This is the outer, moving member of a trailer dolly's lifting column, to which trailer, cylinder and power units are attached. Heights count from the pitch pin below, with the column lowered.

- Two trailer mounting plates lie flat on its sides and must be 100 mm apart.
- An 80 mm square leg slides inside, its top at 950. Each side needs 5 mm for a pad, shim and play.
- Four pads sit in the mouth at 226, each held by two screws, 38 mm apart, that must be drawn from outside. A welded ring of bars backs the walls there.
- Four more pads, on the leg's top, slide along the walls inside, between 948 and 462 on the tube as it rises by 450. Each has a groove down the middle of its face, 14 mm wide and 1.5 deep, for a seam.
- A hose hook on the leg reaches up to 200.
- On both sides, M5 screws hold a sheet cover (35 mm behind the axis, at 290, 574 and 858) and a connector (on the axis, at 758 and 784).
- Bending: up to 4.8 kN m.
- Rain, dirt. 250 a year.

The mounting plates set the outside at 100 mm, and the leg with its pads sets the inside at 80 + 2 x 5 = 90 mm. That is a standard 100 x 100 x 5 square tube, so its outline only needs sawing. Even with all of the 4.8 kN m in it, its 55,000 mm3 give 87 MPa, well within S355.

It runs from 206 to 955: 6 mm above the hose hook and 5 mm past the leg's top, so the cap never touches the leg.

The 5 mm wall carries all the threads itself, with no nuts that would foul the leg. There are five M5 on each side for cover and connector, and eight M6 round the mouth. Set screws in these serve as the pads' pins and can be drawn from outside.

A welded tube has a seam inside. It is ground off in the mouth, so that the pads lie flat. Further up it stays, in the middle of its wall, where the grooves in the leg's own pads pass it. The tube is painted once everything is welded on.

CAD program (build123d, mm):

```python
"""Column tube."""

from build123d import *

LEFT, RIGHT = SIDES = (-1, 1)
X, Y, Z = Vector(1, 0, 0), Vector(0, 1, 0), Vector(0, 0, 1)
UP = (Align.CENTER, Align.CENTER, Align.MIN)
COARSE = {4: 0.7, 5: 0.8, 6: 1, 8: 1.25, 10: 1.5, 12: 1.75}
PAD_PIN = 6
PAD_PIN_AT = 19
MOUTH_PAD_Z = 226
TUBE = 100
TUBE_WALL = 5
TUBE_CORNER = 8
TUBE_FROM = 206
TUBE_TO = 955
SHROUD_SCREWS = [Vector(35, z) for z in (290, 574, 858)]
CONNECTOR_AT = Vector(0, 762)
CONNECTOR_SCREWS = (-4, 22)


def at(point, along=Z, toward=None):
    """A place whose z points along, and whose x points toward."""
    return Location(Plane(origin=Vector(point), x_dir=toward, z_dir=along))


def plain(point, along, d, depth):
    return {"kind": "plain", "at": Vector(point), "along": Vector(along), "d": d, "depth": depth}


def tapped(point, along, d, depth, drilled=None, pitch=None):
    """A thread of that depth in a core hole of the drilled depth; a through hole if that is left out."""
    pitch = pitch or COARSE[d]
    return plain(point, along, d, depth) | {"kind": "tapped", "pitch": pitch, "core": round(d - pitch - 0.04 * (d != 8), 1), "drilled": drilled}


def drill(holes):
    """Cuts a table of holes into the part that is being built."""
    for hole in holes:
        with Locations(at(hole["at"], hole["along"])):
            if hole["kind"] == "cone":
                Cone(hole["d"] / 2, hole["to"] / 2, hole["depth"], align=UP, mode=Mode.SUBTRACT)
            else:
                Cylinder(hole["d"] / 2, hole["depth"], align=UP, mode=Mode.SUBTRACT)
            if hole.get("drilled"):
                Cylinder(hole["core"] / 2, hole["drilled"], align=UP, mode=Mode.SUBTRACT)
            if hole["kind"] == "sunk":
                Cone(hole["head"] / 2, 0, hole["head"] / 2, align=UP, mode=Mode.SUBTRACT)


def box_section(width, height, wall, radius):
    with BuildSketch() as section:
        RectangleRounded(width, height, radius)
        RectangleRounded(width - 2 * wall, height - 2 * wall, radius - wall, mode=Mode.SUBTRACT)
    return section.sketch


WALLS = (X, Y, -X, -Y)


def pad_pins(across, z):
    """Where the wear pads' pins pass the four walls of a square tube: point and outward direction."""
    return [(way * across / 2 + Z.cross(way) * side * PAD_PIN_AT + Z * z, way) for way in WALLS for side in SIDES]


TUBE_SCREWS = SHROUD_SCREWS + [CONNECTOR_AT + Y * up for up in CONNECTOR_SCREWS]
TUBE_HOLES = [tapped((screw.X, side * TUBE / 2, screw.Y), -Y * side, 5, TUBE_WALL) for side in SIDES for screw in TUBE_SCREWS]
TUBE_HOLES += [tapped(point, -way, PAD_PIN, TUBE_WALL) for point, way in pad_pins(TUBE, MOUTH_PAD_Z)]

with BuildPart() as tube:
    with BuildSketch(Plane.XY.offset(TUBE_FROM)):
        add(box_section(TUBE, TUBE, TUBE_WALL, TUBE_CORNER))
    extrude(amount=TUBE_TO - TUBE_FROM)
    drill(TUBE_HOLES)

result = tube.part
```
